An upright wall parts a cabinet's high-voltage and control side, left, from its mains side, right. Its left face is x 0; y runs from the cabinet's front, z from the bench, in mm. The deck, at z 26.5, has M4 threads at x 12 and y 132.5, 277.5 and 422.5; a stay steadies the wall at y 132.5 and 422.5, z 285. Left hang a control board (M3, 130 x 90 about y 200, z 215), supply (M3, 74 x 62 about 185, 80), motor driver (M4, 88 apart about 365, 205) and lid switch (M4, 25.4 apart about 305, 290). Right: valve (M4, 45.5 apart about 185, 228), choke (M4 at 185, 130), filter (M4, 75 apart about 378, 260). Wires cross at 335, 140 and 294, 225; a front loom needs holding at 97, 219. Cables and air hoses run along both faces, held by ties and by nine clips with M4 screws. A transformer with a 20 kHz stray field stands 5.5 mm left, a heatsink at x 26, an air hood from y 430.5, the lid at z 309.7. 500 yearly.

The wall stands in the transformer's stray field, where I estimate that steel would lose some ten times as much heat as aluminium. So it is 5052 sheet, 2 mm thick, laser-cut with all its holes and folded once.

The fold makes a 20 mm foot with three screw holes. It points right, because the transformer leaves only 5.5 mm on the left, and it ends 6 mm before the heatsink. The wall is 272 mm high, which leaves about 11 mm below the lid, and 305 mm long, ending 0.5 mm before the air hood.

Most units are held by clinch nuts, in holes of 5.4 mm for M4 and 4.2 mm for M3, so a screw can be driven from one side alone. Two 20 mm holes take grommets where wires cross. Thirteen pairs of 5 x 2 mm slots leave bridges for cable ties. One of them sits on a tab, 18 mm wide, that reaches 37 mm ahead of the front edge to hold the front loom.

The part in build123d (millimetres):

```python
"""Partition. Its left face lies on x = 0, its foot on z = 0 (the brief's z 26.5) and its middle on y = 0 (the brief's y 277.5)."""

from build123d import *

FOOT_H = 9
FRAME = 15
STEEL_T, BEND_R = 2, 2
CHASSIS_T = 2.5
DECK = FOOT_H + FRAME + CHASSIS_T
SUPPLY_24_HOLES = (74, 62)
PARTITION_Y, PARTITION_L, PARTITION_H, PARTITION_FOOT, PARTITION_SCREWS = 277.5, 305, 272, 20, (12, 145)
CONTROL_AT = (200, 215)
CONTROL_HOLES = (130, 90)
SUPPLY_24_AT, DRIVER_AT, DRIVER_PITCH, LID_SWITCH_AT, LID_SWITCH_PITCH = (185, 80), (365, 205), 88, (305, 290), 25.4
VALVE_AT, VALVE_HOLES, CHOKE_AT, LINE_FILTER_AT, LINE_FILTER_PITCH = (185, 215), (45.5, 13), (185, 130), (378, 260), 75
STAY_Z = 297
STAY_DROP = 12
GROMMETS_AT, GROMMET_HOLE = ((335, 140), (294, 225)), 20
LOOM_TAB_AT, LOOM_TAB_W = (97, 219), 18  # a tab ahead of the control board takes the front loom's tie
BRIDGE_W, BRIDGE_SLOT = 7, (5, 2)  # two slots leave a bridge for a cable tie, so wide that the wires lie clear of their edges
EARTH_LANE = 121
AIR_LANE = 146
GUN_LANE = 168
MAINS_LANE = 286
SOCKET_LANE = 290
RISER_Y = 246
COIL_Y = 231
EDGE_Y = 421
LOOM_X = 27
LOOM_Y = (90, 200)
MOTOR_FEED_X = -42
CLIPS_AT = {"mains rear": ("right", (270, MAINS_LANE), 90), "mains top": ("right", (175, MAINS_LANE), 90), "mains front": ("right", (142, 188), 0),
            "air front": ("left", (136, AIR_LANE), -90), "air middle": ("left", (270, AIR_LANE), -90), "air rear": ("left", (402, AIR_LANE), -90)}
RAISED_CLIPS_AT = {"sockets front": ("left", (250, SOCKET_LANE), 90), "sockets rear": ("left", (385, SOCKET_LANE), 90)}  # on standoffs, to pass the lid switch
HOSE_CLIPS_AT = {"air supply": ("right", (285, 194), 90)}
BRIDGES_AT = {"terminals": ("deck", (86, LOOM_Y[1]), 90), "contactor": ("deck", (55, LOOM_Y[1]), 90), "rail rear": ("deck", (LOOM_X, 172), 0), "rail front": ("deck", (LOOM_X, 118), 0),
              "supply earth": ("deck", (70, LOOM_Y[0]), 90), "supplies": ("deck", (0, LOOM_Y[0]), 90), "motor supply": ("deck", (-50, 80), 90), "main earth": ("deck", (72, 212), 90),
              "48 V front": ("deck", (MOTOR_FEED_X, 140), 0), "48 V rear": ("deck", (MOTOR_FEED_X, 215), 0),
              "48 V low": ("left", (RISER_Y, 105), 0), "48 V high": ("left", (310, 205), 0), "tab": ("left", LOOM_TAB_AT, 90),
              "gun front": ("left", (300, GUN_LANE), 90), "gun rear": ("left", (412, GUN_LANE), 90), "motor": ("left", (EDGE_Y, 198), 0),
              "post front": ("left", (305, EARTH_LANE), 90), "earth front": ("right", (285, EARTH_LANE), 90), "earth rear": ("right", (390, EARTH_LANE), 90),
              "riser low": ("right", (RISER_Y, 80), 0), "riser high": ("right", (RISER_Y, 128), 0), "coil high": ("right", (COIL_Y, 145), 0),
              "sink switch": ("right", (EDGE_Y, 150), 0)}
CLINCH_HOLE = {3: 4.2, 4: 5.4}
CLEAR = {3: 3.4, 4: 4.5, 5: 5.5}
CUT, SIDES = Mode.SUBTRACT, (-1, 1)


def folded(points, thickness=STEEL_T, radius=BEND_R):
    """The section of bent sheet whose middle runs through the points."""
    with BuildSketch(Plane.XZ) as sketch:
        with BuildLine():
            FilletPolyline(*points, radius=radius + thickness / 2)
        trace(line_width=thickness)
    return sketch.sketch


def pair(pitch, at=(0, 0)):
    return [(at[0] + s * pitch / 2, at[1]) for s in SIDES]


def four(pitches, at=(0, 0)):
    return [(at[0] + s * pitches[0] / 2, at[1] + t * pitches[1] / 2) for s in SIDES for t in SIDES]


def drill(points, d, start, end):
    """Holes along z in the piece that is being built."""
    with Locations(*[(x, y, (start + end) / 2) for x, y in points]):
        Cylinder(d / 2, abs(end - start), mode=CUT)


PARTITION_FEET = [(PARTITION_SCREWS[0], PARTITION_Y + k * PARTITION_SCREWS[1]) for k in (-1, 0, 1)]
STAY_SCREWS = pair(2 * PARTITION_SCREWS[1], (PARTITION_Y, STAY_Z - STAY_DROP))
VALVE_SCREWS = pair(VALVE_HOLES[0], (VALVE_AT[0], VALVE_AT[1] + VALVE_HOLES[1]))
CLIP_SCREWS = {side: [at for wall, at, _ in (CLIPS_AT | RAISED_CLIPS_AT | HOSE_CLIPS_AT).values() if wall == side] for side in ("left", "right")}
LEFT_NUTS = [*VALVE_SCREWS, *pair(LINE_FILTER_PITCH, LINE_FILTER_AT), CHOKE_AT, *STAY_SCREWS, *CLIP_SCREWS["right"]]
RIGHT_NUTS = [*pair(DRIVER_PITCH, DRIVER_AT), *pair(LID_SWITCH_PITCH, LID_SWITCH_AT), *CLIP_SCREWS["left"]]
PARTITION_HOLES = [(four(SUPPLY_24_HOLES, SUPPLY_24_AT), CLEAR[3]), (GROMMETS_AT, GROMMET_HOLE),
                   (LEFT_NUTS + RIGHT_NUTS, CLINCH_HOLE[4]), (four(CONTROL_HOLES, CONTROL_AT), CLINCH_HOLE[3])]


def tie_slots(origin, *walls):
    with BuildSketch() as slots, Locations(*[Location(Vector(at) - origin, turn) for wall, at, turn in BRIDGES_AT.values() if wall in walls]):
        with Locations(*pair(BRIDGE_W + BRIDGE_SLOT[1])):
            SlotOverall(*BRIDGE_SLOT, rotation=90)
    return slots.sketch


def partition_slots():
    return tie_slots((PARTITION_Y, DECK), "left", "right")


def loom_tab():
    y, z = LOOM_TAB_AT[0] - PARTITION_Y, LOOM_TAB_AT[1] - DECK
    with BuildSketch() as tab:
        SlotCenterPoint((-PARTITION_L / 2, z), (y, z), LOOM_TAB_W)
    return tab.sketch


mid = STEEL_T / 2
with BuildPart() as partition:
    extrude(folded([(mid, PARTITION_H), (mid, mid), (PARTITION_FOOT, mid)]), PARTITION_L / 2, both=True)
    drill([(x, y - PARTITION_Y) for x, y in PARTITION_FEET], CLEAR[4], 0, STEEL_T)
    extrude(Plane.YZ * loom_tab(), STEEL_T)
    with BuildSketch(Plane.YZ):
        add(partition_slots())
        for places, d in PARTITION_HOLES:
            with Locations(*[(y - PARTITION_Y, z - DECK) for y, z in places]):
                Circle(d / 2)
    extrude(amount=STEEL_T, mode=CUT)

result = partition.part
```
